The encoder at the rear of a servo motor needs a closed cover, out of which its lead passes. The datum is the bracket's rear face.

- Bracket: outline 79 mm across flats with lobed corners; four M3 threads at (21.3, 34.6) and its quarter turns. A 1 mm gasket between must be squeezed to 0.8. The other four lobes have open notches for screw heads, 4.3 mm in radius about (35.5, 21.8) and its quarter turns; the gasket must pass inside them.
- Inside: boards and connectors up to 21.7 mm high, out to 33 mm radius.
- Lead: 7 mm thick, leaving on one flat, outward and forward. Its 11-way plug, 14.6 × 5.7 × 3.1 mm, is already fitted and must pass through.
- On the lead sits a ferrule: flange 12 × 5 × 1.5 mm, barrel 8.2 mm over its corners. A 50 N pull or push must stop there, and so must a twist.
- A 2 mm rubber grommet and a plate close the exit, with two 2.2 mm tapping screws 8.5 mm either side of the lead.
- The lead's jacket bears only 80 °C; the metal reaches 95 °C.
- At most 46 mm high; 20,000 a year.

The lead must not touch hot metal, so the cover is plastic: glass-filled PBT, moulded with 2.2 mm walls and 1° of draft. It is 25.5 mm high, which leaves 1.6 mm over the tallest connector.

The lead leaves through a wedge on one flat, whose face slopes at 45°. That face can be formed by the mould's core, and it sends the lead forward and outward. The lead's hole, 8.4 mm across, and the two screw holes run square to the face, at an angle to the mould's draw. I drill all three in one jig, which saves slides in the mould. The plug goes through the hole endways, and the ferrule's barrel just clears.

The face has a seat 1.75 mm deep, so the 2 mm grommet is squeezed. Ribs beside the ferrule's flange stop twist, and a ledge behind it stops push.

The screws run through cored columns. Pads 0.8 mm high under them set the gasket's squeeze.

The part in CadQuery (millimetres):

```python
"""Encoder cover. The lead's hole clears the ferrule's barrel, and the board plug passes it endways."""

from math import atan2, cos, degrees, radians, sin, sqrt, tan
import cadquery as cq

BODY, LOBE_R, LOBE_SIDE, FLUTE_R = 79, 4, 21.8, 10
LOBE_OUT = BODY / 2 - LOBE_R
TIE_HOLES = [(LOBE_OUT, LOBE_SIDE), (-LOBE_SIDE, LOBE_OUT), (-LOBE_OUT, -LOBE_SIDE), (LOBE_SIDE, -LOBE_OUT)]
FREE_LOBES = [(y, x) for x, y in TIE_HOLES]
COVER_HOLES = [(x * 0.975, y * 0.975) for x, y in FREE_LOBES]
DRAFT = 1  # mouldings
COVER_H, COVER_WALL, COVER_EDGE = 25.5, 2.2, 0.5
COVER_GAP = 0.8
COLUMN_R, COLUMN_BLEND, COLUMN_CORE, COVER_PAD_R = 5.7, 2.5, 4.4, 2.9
WEDGE_W, WEDGE_TIP_W, WEDGE_FACE, WEDGE_ANGLE, WEDGE_END = 29, 23, 14, 45, 41.5
LEAD_UP = 7.6
PLATE_SCREW_SIDE = 8.5
WEDGE_WALL, GLAND_SEAT, GLAND_HOLE, GLAND_DEPTH = 1, 13.1, 8.4, 14
HOLLOW_X, HOLLOW_TOP, LEDGE_X = (-46.2, -40.6), 21, (-43.8, -42)
SIDE_CORE_X, SIDE_CORE_Y = (-43.6, -39.8), (10.6, 11.8)
GROMMET_SEAT = 1.75
PILOT_HOLE = 1.9
PLATE_PILOT_L = 6.8
FERRULE_W = 12
FERRULE_T = 1.5
FERRULE_PLAY = 0.1


def slope(angle):
    return tan(radians(angle))


def pins(points, d, z0, z1, draft):
    """Round bosses or core pins: d across at z0, narrowing toward z1."""
    height = abs(z1 - z0)
    pin = cq.Solid.makeCone(d / 2, d / 2 - height * slope(draft), height, cq.Vector(0, 0, z0), cq.Vector(0, 0, z1 - z0))
    return cq.Workplane("XY").pushPoints(points).eachpoint(lambda loc: pin.moved(loc))


def block(x0, x1, y0, y1, radius, z0, z1, draft):
    """A block with rounded corners, drawn from z0 to z1, narrowing by the draft."""
    face = cq.Sketch().rect(x1 - x0, y1 - y0).vertices().fillet(radius)
    return (
        cq.Workplane("XY", origin=((x0 + x1) / 2, (y0 + y1) / 2, z0))
        .placeSketch(face)
        .extrude(z1 - z0, taper=draft)
    )


def behind(workplane):
    """The space on the low side of a workplane."""
    return workplane.rect(200, 200).extrude(-200)


def outward(points):
    """Places turned away from the centre, so that a circle's seam lies outside the outline."""
    return [cq.Location(cq.Vector(x, y, 0), cq.Vector(0, 0, 1), degrees(atan2(y, x))) for x, y in points]


def flute_centre():
    return (LOBE_OUT + LOBE_SIDE) / 2 + sqrt(((FLUTE_R + LOBE_R) ** 2 - (LOBE_OUT - LOBE_SIDE) ** 2 / 2) / 2)


def body_outline(inset=0):
    """The outline that bracket and cover share."""
    lobe, flute = cq.Vector(LOBE_OUT, LOBE_SIDE, 0), cq.Vector(1, 1, 0) * flute_centre()
    half = BODY / 2 - inset
    x, y, _ = (lobe + (flute - lobe).normalized() * (LOBE_R - inset)).toTuple()
    corner = [(half, LOBE_SIDE), (x, y), (y, x), (LOBE_SIDE, half)]
    path = cq.Workplane("XY").moveTo(half, -LOBE_SIDE)
    for _ in range(4):
        path = (
            path.lineTo(*corner[0])
            .radiusArc(corner[1], inset - LOBE_R)
            .radiusArc(corner[2], FLUTE_R + inset)
            .radiusArc(corner[3], inset - LOBE_R)
        )
        corner = [(-v, u) for u, v in corner]
    return cq.Sketch().face(path.close().val())


COVER_INSET = 0.1
WEDGE_FOOT = cq.Vector(COVER_INSET - BODY / 2, 0, COVER_GAP)
WEDGE_UP = cq.Vector(-cos(radians(WEDGE_ANGLE)), 0, sin(radians(WEDGE_ANGLE)))
WEDGE_APEX, WEDGE_ROOT = WEDGE_FOOT + WEDGE_UP * WEDGE_FACE, WEDGE_FOOT.x + COVER_WALL - 0.1
WEDGE_PLANE = cq.Plane(WEDGE_FOOT + WEDGE_UP * LEAD_UP, WEDGE_UP, cq.Vector(-WEDGE_UP.z, 0, WEDGE_UP.x))  # z: the way the lead leaves
PLATE_HOLES = [(0, PLATE_SCREW_SIDE), (0, -PLATE_SCREW_SIDE)]


def wedge_half_width(x):
    return WEDGE_W / 2 - (WEDGE_W - WEDGE_TIP_W) / 2 * (WEDGE_FOOT.x + 1 - x) / (WEDGE_FOOT.x - WEDGE_APEX.x + 2)


def wedge():
    """The section (x, z), between the wedge's two flanks."""
    section = [
        (WEDGE_FOOT.x, COVER_GAP),
        (WEDGE_APEX.x, WEDGE_APEX.z),
        (-WEDGE_END, COVER_H),
        (WEDGE_ROOT, COVER_H),
        (WEDGE_ROOT, COVER_GAP),
    ]
    flank = [(WEDGE_ROOT + 2, WEDGE_W / 2), *[(x, wedge_half_width(x)) for x in (WEDGE_FOOT.x + 1, WEDGE_APEX.x - 1)]]
    flanks = (
        cq.Workplane("XY")
        .polyline([*flank, *[(x, -y) for x, y in flank[::-1]]])
        .close()
        .extrude(COVER_H + 1, taper=DRAFT)
    )
    return cq.Workplane("XZ").polyline(section).close().extrude(WEDGE_W, both=True).intersect(flanks)


def gland_seat():
    """The grommet's seat in the wedge's face."""
    flank = [
        (up - LEAD_UP, wedge_half_width((WEDGE_FOOT + WEDGE_UP * up).x) - WEDGE_WALL)
        for up in (-LEAD_UP, GLAND_SEAT)
    ]
    face = cq.Sketch().polygon([*flank, *[(x, -y) for x, y in flank[::-1]], flank[0]]).vertices().fillet(1)
    return (
        cq.Workplane(WEDGE_PLANE)
        .placeSketch(face)
        .extrude(-GROMMET_SEAT, taper=2 * DRAFT)
        .intersect(behind(cq.Workplane("YZ", origin=(WEDGE_FOOT.x, 0, 0))))
    )


def wedge_cores():
    """Cored through the wedge's face, outside the cover's wall, whose rim runs on unbroken: a room between the ribs
    for the plate's screws, which fits the ferrule's flange and has a ledge behind it; and a blind core beside each rib."""
    (front, back), wide, lean = HOLLOW_X, FERRULE_W / 2 + FERRULE_PLAY, HOLLOW_TOP * slope(DRAFT * 0.6)
    rise = (COVER_H - WEDGE_APEX.z) / (-WEDGE_END - WEDGE_APEX.x)
    ledges = (
        block(*LEDGE_X, GLAND_HOLE / 2 + 0.1, PLATE_SCREW_SIDE, 0.4, HOLLOW_TOP, 0, DRAFT * 0.6)
        .mirror("XZ", union=True)
        .intersect(behind(cq.Workplane(WEDGE_PLANE).workplane(offset=-GROMMET_SEAT - FERRULE_T)))
    )
    side_cores = (
        block(*SIDE_CORE_X, *SIDE_CORE_Y, 0.4, HOLLOW_TOP, COVER_GAP, -DRAFT * 0.6)
        .mirror("XZ", union=True)
    )
    ceiling = cq.Plane((front, 0, WEDGE_APEX.z + 1.5), (0, 1, 0), (-rise, 0, 1))
    return (
        block(front - lean / 2, back, -wide - lean / 2, wide + lean / 2, 0.3, COVER_GAP, HOLLOW_TOP, DRAFT * 0.6)
        .union(side_cores)
        .intersect(behind(cq.Workplane(ceiling)))
        .cut(ledges)
    )


def cover_room():
    """The hollow around its eight columns."""
    rim = (
        body_outline(COVER_INSET + COVER_WALL)
        .push(outward(TIE_HOLES))
        .circle(COLUMN_R, mode="s")
        .push(outward(COVER_HOLES))
        .circle(COLUMN_R - 0.8, mode="s")
        .reset()
        .vertices()
        .fillet(COLUMN_BLEND)
    )
    return (
        cq.Workplane("XY", origin=(0, 0, COVER_GAP))
        .placeSketch(rim)
        .extrude(COVER_H - COVER_WALL - COVER_GAP, taper=DRAFT)
    )


cover = (
    cq.Workplane("XY", origin=(0, 0, COVER_GAP))
    .placeSketch(body_outline(COVER_INSET))
    .extrude(COVER_H - COVER_GAP, taper=DRAFT)
    .faces(">Z")
    .edges()
    .fillet(COVER_EDGE)
    .union(wedge())
    .union(pins(COVER_HOLES, 2 * COVER_PAD_R, COVER_GAP, 0, 5 * DRAFT))  # pads limit the gasket's squeeze
    .cut(cover_room())
    .cut(pins(TIE_HOLES, COLUMN_CORE, COVER_GAP, COVER_H - COVER_WALL, DRAFT))
    .cut(pins(COVER_HOLES, COLUMN_CORE - 0.1, 0, COVER_H, DRAFT))
    .cut(gland_seat())
    .cut(wedge_cores())
)

lead_hole = cq.Workplane(WEDGE_PLANE).workplane(offset=-GROMMET_SEAT).circle(GLAND_HOLE / 2).extrude(-GLAND_DEPTH)
pilot_holes = (
    cq.Workplane(WEDGE_PLANE)
    .workplane(offset=-GROMMET_SEAT)
    .pushPoints(PLATE_HOLES)
    .circle(PILOT_HOLE / 2)
    .extrude(-PLATE_PILOT_L)
)

result = cover.cut(lead_hole).cut(pilot_holes)
```
